- Returns the thumb lever that locks a kickstand's length, and keeps it locked.
- Datum: axis of the 3 mm rivet on which the lever turns.
- On one side, 3.4 mm from the axis, is the foot's plastic floor. On the other, 4.8 mm from it, is the inner face of the lever's thumb tail, which ends 11 mm from the axis.
- Toward the tail's end, the floor keeps its full width for 6.6 mm from the axis. From there to 12.5 mm it goes on only as a shelf, which starts 4.3 mm off the lever's middle, on the right as the thumb sees it with the tail down. The shelf slopes, and is level with the floor 5.1 mm off the middle.
- Locked, the two faces open at 16° toward the tail's end; a thumb closes them by 11°.
- Between the lever's side walls there is 11.6 mm along the rivet.
- Thumb force to release: 10 to 30 N at the tail's end.
- Rain, road salt, no upkeep.
- 200,000 a year.

A torsion spring round the rivet needs no seat but the foot's shelf. I wind it from 1.1 mm stainless 301 wire, which needs no plating.

The coil has a mean diameter of 4.6 mm, so 3.5 mm inside. That stays loose on the rivet as load winds it tighter. About 6.4 turns at 1.2 mm pitch take 8.8 mm of the 11.6 available. The long leg, 11.5 mm, runs out over the shelf and bears on the plastic with its tip alone, where its length keeps the push to about 12 N; the 8 mm leg bears under the tail. Each is splayed so that its tip touches.

The rate is about 137 Nmm per radian. Wound up 45° when fitted and 11° more when pressed, it gives about 134 Nmm, or 12.2 N at the tail, and still 11 N from a spring that is 10% weak, which is normal scatter. Bending in the wire is about 1,030 MPa before the curvature correction, which hard-drawn 301 can take. A 1 mm wire, wound up 56° when fitted, would give only 9.9 N. That is 0.1 N under the lower limit, and about half the springs would fall short. At about 1,100 MPa it would also leave little room for a stronger wind-up. Sample springs must still be measured.

The part in CadQuery (millimetres):

```python
"""Lever spring. Coiled about z; the first leg bears on the foot, the second under the lever's tail.

Drawn as fitted: the free spring's legs open wider, by the 45 degrees it is wound up when fitted.
"""

from math import asin, atan2, degrees, hypot
import cadquery as cq

CHANNEL_FLOOR = -9.1
RIVET_X = -12.5
LEVER_BACK = 4.8
LEVER_ANGLE = 16
WIRE_D = 1.1
WIRE_FOOT_LEG = 11.5
COIL_R = 2.3
COIL_TURNS = 6
COIL_PITCH = 1.2
WIRE_LEVER_LEG = 8
FLOOR_GAP = CHANNEL_FLOOR - RIVET_X


def spring_legs():
    """How far each leg of the lever spring is splayed from the line of the foot's floor, so that its tip bears."""
    splay = lambda length, gap: degrees(asin((gap - WIRE_D / 2) / hypot(length, COIL_R)) - atan2(COIL_R, length))
    return splay(WIRE_FOOT_LEG, FLOOR_GAP), LEVER_ANGLE + splay(WIRE_LEVER_LEG, LEVER_BACK)


turns = COIL_TURNS + (180 - sum(spring_legs())) / 360
coil = cq.Wire.makeHelix(COIL_PITCH, COIL_PITCH * turns, COIL_R, lefthand=True).Edges()[0]
start, end = coil.startPoint(), coil.endPoint()
start_tangent, end_tangent = coil.tangentAt(0), coil.tangentAt(1)
foot = cq.Vector(0, 1, 0)
lever = cq.Vector(end_tangent.x, end_tangent.y, 0).normalized()

path = cq.Wire.assembleEdges(
    [
        cq.Edge.makeLine(start + foot * WIRE_FOOT_LEG, start + foot),
        cq.Edge.makeSpline([start + foot, start], tangents=[foot * -1, start_tangent]),
        coil,
        cq.Edge.makeSpline([end, end + lever], tangents=[end_tangent, lever]),
        cq.Edge.makeLine(end + lever, end + lever * WIRE_LEVER_LEG),
    ]
)

result = (
    cq.Workplane("XZ", origin=(COIL_R, WIRE_FOOT_LEG, 0))
    .circle(WIRE_D / 2)
    .sweep(path, transition="transformed")
)
```
